- Drives a valve's shaft 17 mm each way on 5.5 bar air.
- Datum: the cylinder floor, piston down. Bore 40 mm; the floor has a 14 mm bush at its centre. The upper stop is 30.5 mm up, with a recess 18 mm across and 8 mm deep.
- Air holes of 1.6 mm lie 3 and 28.5 mm up. No seal may cross them.
- Shaft: 10 mm, its last 1.5 mm rounded and tapered as a lead-in for O-rings to a 9.2 mm shoulder 6 mm up, then M8 × 1 to 20.5 mm, locked by a 4 mm jam nut. The shoulder sets where the linkage locks.
- Another seal is pushed over this end of the shaft in assembly, so the shaft can have no groove here.
- Bought rings: O-rings 36.5 × 2 and 9.7 × 1.8 mm, and a guide ring 40 × 37 × 2.5 mm.
- 300 a year.

The stops and the stroke fix the height: 30.5 − 17 = 13.5 mm. I turn it from 6061, since it only meets air and grease.

It screws down on the shaft's shoulder through a socket 6 mm deep, so that depth is the only size of the socket that affects the locking point. The shaft's O-ring sits in a gland inside that socket, which leaves the shaft plain. Above it a 16 mm boss lengthens the thread and, with the jam nut, enters the upper recess.

A 22 mm hub lands on the floor and a 32 mm crown on the top stop. Both leave a ring-shaped space that air can reach at once. The hub's ring outside the bush carries 690 N over 226 mm², 3 MPa.

The rim is 39.7 mm across, and the guide ring keeps it off the bore. The grooves are placed so that both rings stop just short of the air holes. Two 3 mm holes take a pin spanner.

The model, in FreeCAD:

```python
"""Piston."""

import FreeCAD as App
import Part
from FreeCAD import Vector
from math import radians, tan

SIDES = (1, -1)
EDGE = 0.5
DRILL_POINT = 140
HOUSING_H = 95
GLAND_D = 13
GLAND_W = 2.5
FLOOR_H = 59
PISTON_BORE = 40
SPIGOT_L = 5.5
STROKE, PISTON_D, HUB_D, CROWN_D, RIM_H = 17, 39.7, 22, 32, (2.5, 12)
PISTON_H = HOUSING_H - SPIGOT_L - FLOOR_H - STROKE
AIR_GROOVE_D = 36.7
AIR_GROOVE_W = 2.7
LAND = 1.4
WEAR_D, WEAR_W = 37, 2.6
PISTON_GROOVE_H = RIM_H[0] + LAND
WEAR_H = PISTON_GROOVE_H + AIR_GROOVE_W + LAND
PISTON_SOCKET, SPANNER_CIRCLE, SPANNER_D, SPANNER_DEPTH = 6, 24, 3, 3
BOSS_D, BOSS_H = 16, PISTON_H + 2
SHAFT_D = 10
SHAFT_THREAD = 8


def disc(d, start, end):
    """A round piece on the axis between two heights."""
    return Part.makeCylinder(d / 2, end - start, Vector(0, 0, start))


def band(inner, outer, start, width):
    """A groove or ring between two diameters."""
    return disc(outer, start, start + width).cut(disc(inner, start, start + width))


def drilled(d, depth, angle=DRILL_POINT):
    """A blind hole down from the origin, with the drill's point."""
    point = d / 2 / tan(radians(angle / 2))
    hole = Part.makeCylinder(d / 2, depth, Vector(0, 0, -depth))
    return hole.fuse(Part.makeCone(0, d / 2, point, Vector(0, 0, -depth - point)))


piston = disc(HUB_D, 0, RIM_H[0]).multiFuse([
    disc(PISTON_D, RIM_H[0], RIM_H[1]),
    disc(CROWN_D, RIM_H[1], PISTON_H),
    disc(BOSS_D, 0, BOSS_H),
]).removeSplitter()
piston = piston.cut(band(AIR_GROOVE_D, PISTON_BORE, PISTON_GROOVE_H, AIR_GROOVE_W))
piston = piston.cut(band(WEAR_D, PISTON_BORE, WEAR_H, WEAR_W))
piston = piston.cut(disc(SHAFT_THREAD, 0, BOSS_H))
piston = piston.cut(disc(SHAFT_D, 0, PISTON_SOCKET))
piston = piston.cut(Part.makeCone(SHAFT_D / 2 + EDGE, SHAFT_D / 2, EDGE))
piston = piston.cut(disc(GLAND_D, LAND, LAND + GLAND_W))  # this gland leaves the shaft plain where the housing's O-ring passes
for s in SIDES:
    piston = piston.cut(drilled(SPANNER_D, SPANNER_DEPTH).translated(Vector(s * SPANNER_CIRCLE / 2, 0, PISTON_H)))

result = piston.removeSplitter()
Part.show(result)
```
